Background: a robot's two power supplies and its power board stand one above another inside a column, and should go in as one wired unit.

Datum: middle of the lower end, u across, v up.

- Two facing grooves in the column, 2.7 mm wide, their bottoms 69.7 mm and their lips 63 mm apart. Height between the panel below and the lid above: 550 mm.
- Motor supply, 220 x 62 mm, 680 g: M3 threads at u ±15, v 38 and 208.
- Logic supply, 130 x 55 mm, 300 g: M3 threads at u ±15, v 436 and 526.
- Power board, 60 x 165 mm, held 4 mm off: M3 fixings at u ±26, v 246 and 403, and at (-5.5, 322.5).
- An M4 earth point at (10, 6.5).
- Behind the grooves' rear faces, the column's curved wall is 4.4 mm away at u ±15 but only 1.9 mm at u ±26.
- The supplies shed heat into it. No fan. 600 a year.

Everything sits on one plane and the grooves hold both long edges, so a flat sheet is enough: 5052, 2 mm thick, laser cut and anodised. It needs no bends and no screws of its own. At 69 x 549.3 mm it has 0.7 mm of play both across and under the lid, so it slides in but cannot rattle far. Under the lid 0.2 mm would be too little: if this sheet and the panel below were each cut 0.2 mm long, the lid would rest on the sheet and stand 0.2 mm off the column. With 0.7 mm, 0.3 mm is still left then.

Aluminium also spreads the supplies' heat along the column. They lie flat on it, held by M3 screws from behind through 3.4 mm holes, where the wall leaves 4.4 mm for the heads.

The board's outer fixings have only 1.9 mm behind them. They get 4.2 mm holes for self-clinching standoffs, which end flush with the back. A 4 mm hole takes a clinched earth stud, so the earth does not depend on anodised edges touching the grooves. Anodising would insulate the stud as well, so the hole and a 12 mm circle round it on both faces are masked, and the stud is clinched in afterwards. The corners are R1, to start easily in the grooves.

The part in FreeCAD (millimetres); the masking has no shape, and is noted at its hole:

```python
"""Supply chassis, drawn where it stands in the robot: u runs along y and v along z, and the brief's datum lies at y = 126.5, z = 125. The supplies lie on the face at x = -79."""

import FreeCAD as App
import Part
from FreeCAD import Vector

CLEARANCE = {2: 2.4, 2.5: 2.9, 3: 3.4, 4: 4.5, 5: 5.5}  # ISO 273 medium


def both_x(*points):
    return [(side * x, y) for x, y in points for side in (-1, 1)]


def both_y(*points):
    return [(x, side * y) for x, y in points for side in (-1, 1)]


def hole(y, z, diameter):
    """A cutter through the sheet, along x."""
    return Part.makeCylinder(diameter / 2, CHASSIS_T + 2, Vector(PANEL_FACE - 1, y, z), Vector(1, 0, 0))


HEIGHT = 685
TOP_T = 10
COLUMN_TOP = HEIGHT - TOP_T
COLUMN_FRONT = 70
COLUMN_SHOULDER = 183
COLUMN_MIDDLE = (COLUMN_FRONT + COLUMN_SHOULDER) / 2
CHASSIS_X = -79
CHASSIS_T = 2
CHASSIS_W = 69
CABLE_GAP_Z = 449.5
PANEL_FACE, PANEL_TOP = CHASSIS_X - CHASSIS_T, 125
MOTOR_SUPPLY = dict(z=248, length=220, width=62, height=31, screws=170)
LOGIC_SUPPLY = dict(z=606, length=130, width=55, height=30, screws=90)
SUPPLY_SCREWS = [(COLUMN_MIDDLE + u * 15, s["z"] + v * s["screws"] / 2) for s in (MOTOR_SUPPLY, LOGIC_SUPPLY) for u in (-1, 1) for v in (-1, 1)]
POWER_BOARD_Z = CABLE_GAP_Z
POWER_BOARD_HOLES = [*both_y(*both_x((26, 78.5))), (-5.5, -2)]  # the fifth takes the push on cell and plugs
STANDOFF_D, STUD_D = 4.2, 4
CHASSIS_EARTH = (COLUMN_MIDDLE + 10, PANEL_TOP + 6.5)  # on this sheet
CHASSIS_END_PLAY = 0.7  # under the lid; this sheet and the panel below may both be cut long

chassis = Part.makeBox(
    CHASSIS_T,
    CHASSIS_W,
    COLUMN_TOP - CHASSIS_END_PLAY - PANEL_TOP,
    Vector(PANEL_FACE, COLUMN_MIDDLE - CHASSIS_W / 2, PANEL_TOP),
)
corners = [e for e in chassis.Edges if e.BoundBox.XLength > CHASSIS_T / 2]
chassis = chassis.makeFillet(1, corners)

holes = [hole(y, z, CLEARANCE[3]) for y, z in SUPPLY_SCREWS]
holes += [hole(COLUMN_MIDDLE + u, POWER_BOARD_Z + v, STANDOFF_D) for u, v in POWER_BOARD_HOLES]
holes.append(hole(*CHASSIS_EARTH, STUD_D))  # masked before anodising, with a 12 mm circle round it on both faces
chassis = chassis.cut(Part.makeCompound(holes))

result = chassis
Part.show(result)
```
